Six magnets outside a vacuum tube turn this rotor, which turns a Ø6 shaft with 1 N m. The tube's bore is 37 mm. Measure backward from the rotor's front face.

- 0–5 mm: a 12 × 21 × 5 bearing, held by its outer ring. A stub with a circlip, Ø18 over its lugs, reaches through it to 7.6 mm and turns separately.
- 17 mm: centre of six magnets, 20 × 10 × 4 mm, equally spaced, as far out as possible under a thin cover, Ø36 by Ø35. The cover's front rim can be rolled inward.
- 37.75 mm: middle of a flat on the shaft, 10 mm long and 5 mm across.
- 43.5 mm: a plastic buffer bears on the rotor's end, with up to 500 N at a hard stop.

The fitter must be able to set it along the shaft. Vacuum, 230 °C bake, 60 a year.

Flux has to pass from pole to pole through the body, so it is magnetic stainless steel, 430. It is turned from bar, with bore and bearing seat in one chucking so that they run true to each other.

The shaft bore is Ø6.02 and 34.5 mm long, which keeps the rotor square on a thin shaft. A Ø15 hub behind the drum ends at the buffer. Two M3 set screws in it press on the shaft's flat; they let the fitter push the rotor up until there is no end play.

The bearing seat is Ø21.01 × 5 mm. Behind it a Ø19 hollow, 4 mm deep, keeps the shoulder off the inner ring and leaves 1.4 mm beyond the turning stub.

The magnet pockets have floors at 12.6 mm radius, so the corners clear the cover. A Ø29 waist leaves the blocks proud of the iron, which would otherwise short them. The cover's rim goes into a Ø33.8 groove.

The model, in build123d:

```python
"""Rear rotor. z = 0 is the drum's rear face and z points forward, so the front face lies at z = 32.
Names in _X and _XS are stations along the whole rod, where that front face lies at -491."""

from build123d import *

STROKE = 300
LENGTH = STROKE + 256
EDGE = 0.3
PILOT_PLAY = 0.04  # on the diameter of a spigot
SLIDE_FIT = 0.01  # dry bearings go on by hand: journals lie so much under their size (g5), and seats over it (G6)
LARGE_BORE, LARGE_D, LARGE_W, LARGE_RING_D = LARGE_BEARING = 12, 21, 5, 14.9  # 6801ZZ
LARGE_RELIEF_D = 19
LARGE_SEAT_D = LARGE_D + SLIDE_FIT
SET_SCREW_M = 3
PLUG_FLOOR = 16  # from the rod's rear end to the floor that the buffer stops on
INNER_D = 6
REAR_STOP_X = PLUG_FLOOR - LENGTH
NEAR_SIDE = 180
REAR_BUFFER_L = 5.5
POLE_ANGLES = (0, 60, 120, 180, 240, 300)
REAR_RING_XS = (-508,)
MAGNET_L = 20
INNER_MAGNET_W, INNER_MAGNET_T, INNER_MAGNET_R = 10, 4, 12.6
POCKET_PLAY = 0.2
POCKET_EAR_D, POCKET_EAR_INSET = 4, 1.3  # reliefs for the blocks' corners
ROTOR_D, COVER_BORE, DRUM_MARGIN, RIM_MARGIN, DRUM_LAND = 36, 35, 5, 6, 1
COVER_SEAT_D, COVER_SEAT_L = COVER_BORE - PILOT_PLAY, 1.5
RIM_GROOVE_D, RIM_GROOVE_W = 33.8, 2  # behind the drum's shoulder; the cover's rim is rolled into it
WAIST_D = 29  # the magnets stand proud of the iron, which would short them
REAR_ROTOR_X = REAR_RING_XS[0] - MAGNET_L / 2 - DRUM_MARGIN
REAR_COVER_L = DRUM_MARGIN + MAGNET_L + RIM_MARGIN
REAR_DRUM_L = REAR_COVER_L + DRUM_LAND
REAR_HUB_D, REAR_HUB_BORE, REAR_HUB_SCREW_ZS = 15, INNER_D + PILOT_PLAY / 2, (-3.3, -8.2)
REAR_HUB_L = REAR_ROTOR_X - REAR_STOP_X - REAR_BUFFER_L
CIRCLIP_ROOM = 4
UP = (Align.CENTER, Align.CENTER, Align.MIN)


def radial(r, z, angles):
    """Places on a circle, their z pointing outward and their x along the axis."""
    return [Rot(0, 0, a) * Pos(r, 0, z) * Rot(0, 90, 0) for a in angles]


def half_section(*corners):
    """Half the section of a turned piece, from (diameter, z) corners."""
    with BuildSketch(Plane.XZ) as section:
        with BuildLine():
            Polyline([(d / 2, z) for d, z in corners], close=True)
        make_face()
    return section.sketch


def rims(piece, *circles):
    """The round edges of a piece at the given (diameter, z)."""
    return [e for e in piece.edges().filter_by(GeomType.CIRCLE)
            if any(abs(2 * e.radius - d) < 1e-4 and (e.arc_center - Vector(0, 0, z)).length < 1e-4 for d, z in circles)]


def magnet_pocket(width, thickness):
    """The room of one magnet above its floor at z = 0, with relieved corners."""
    long, wide = MAGNET_L + POCKET_PLAY, width + POCKET_PLAY
    with BuildPart() as pocket:
        with BuildSketch():
            Rectangle(long, wide)
            with GridLocations(long - 2 * POCKET_EAR_INSET, wide - 2 * POCKET_EAR_INSET, 2, 2):
                Circle(POCKET_EAR_D / 2)
        extrude(amount=2 * thickness)
    return pocket.part


def waist(cover_length):
    """The corners of a rotor's drum under its cover: two seats with the waist between, then the groove for the cover's rim."""
    groove = cover_length - RIM_GROOVE_W
    far = groove - COVER_SEAT_L
    return [(COVER_SEAT_D, 0), (COVER_SEAT_D, COVER_SEAT_L), (WAIST_D, COVER_SEAT_L), (WAIST_D, far), (COVER_SEAT_D, far),
            (COVER_SEAT_D, groove), (RIM_GROOVE_D, groove), (RIM_GROOVE_D, cover_length)]


seat = REAR_DRUM_L - LARGE_W
pocket = magnet_pocket(INNER_MAGNET_W, INNER_MAGNET_T)
with BuildPart() as rotor:
    revolve(half_section(
        (REAR_HUB_BORE, -REAR_HUB_L), (REAR_HUB_D, -REAR_HUB_L), (REAR_HUB_D, 0), *waist(REAR_COVER_L),
        (ROTOR_D, REAR_COVER_L), (ROTOR_D, REAR_DRUM_L), (LARGE_SEAT_D, REAR_DRUM_L), (LARGE_SEAT_D, seat),
        (LARGE_RELIEF_D, seat), (LARGE_RELIEF_D, seat - CIRCLIP_ROOM), (REAR_HUB_BORE, seat - CIRCLIP_ROOM)), Axis.Z)
    chamfer(rims(rotor, (REAR_HUB_D, -REAR_HUB_L), (ROTOR_D, REAR_DRUM_L), (LARGE_SEAT_D, REAR_DRUM_L), (REAR_HUB_BORE, seat - CIRCLIP_ROOM)), EDGE)
    with Locations(radial(INNER_MAGNET_R, REAR_RING_XS[0] - REAR_ROTOR_X, POLE_ANGLES)):
        add(pocket, mode=Mode.SUBTRACT)
    for z in REAR_HUB_SCREW_ZS:
        with Locations(radial(0, z, [NEAR_SIDE])):
            Cylinder(SET_SCREW_M / 2, REAR_HUB_D, align=UP, mode=Mode.SUBTRACT)

result = rotor.part
```
